This is the upright pin on which a drone's arm folds, by hand, several times a day. It passes through two fixed lugs, each 12 mm thick with a 10 mm hole, whose inner faces are 28 mm apart and outer faces 52 mm, and between them through the arm's lug, which turns on it in 10 mm bronze bushes. At proof load the arm pulls across it with 7 kN; it stands in rain and fertiliser dust, must come out for an arm change, and 800 are needed a year.

Bending settles the material. Half of 7 kN acts on each side, at a lever of 12/2 + 28/4 = 13 mm, so the pin sees 45 N m. On 9.96 mm diameter that is about 470 MPa. Ordinary free-cutting stainless would stay bent, so I turn it from 420, harden it to 48 HRC and then grind the shank, which also gives the bushes a hard, smooth partner. Passivation follows.

A 14 mm head, 2 mm thick, rests on the upper lug. Below the lower lug a groove 8 mm across takes a standard E-clip, so the pin drops in from above and comes out again without a press. Under the head the shank is relieved to 9.4 mm, which lets the grinding wheel run out and the head seat flat. The tip is chamfered to find the bushes.

The part in CadQuery (millimetres):

```python
"""Hinge pin."""

import cadquery as cq

HINGE_PIN_PROFILE = [(0, 28), (6.5, 28), (7, 27.5), (7, 26), (4.7, 26), (4.7, 24.9), (4.98, 24.9), (4.98, -26.1), (4, -26.1), (4, -27.2), (4.98, -27.2), (4.98, -28.5), (4.3, -29.2), (0, -29.2)]


def turned(profile):
    """A (radius, z) profile, revolved about z."""
    return cq.Workplane("XZ").polyline(profile).close().revolve(360, (0, 0), (0, 1))


def make_hinge_pin():
    """Hardened and ground: at proof load the arm pulls across it with 7 kN. z = 0 is midway between the fixed lugs."""
    return turned(HINGE_PIN_PROFILE)


result = make_hinge_pin()
```
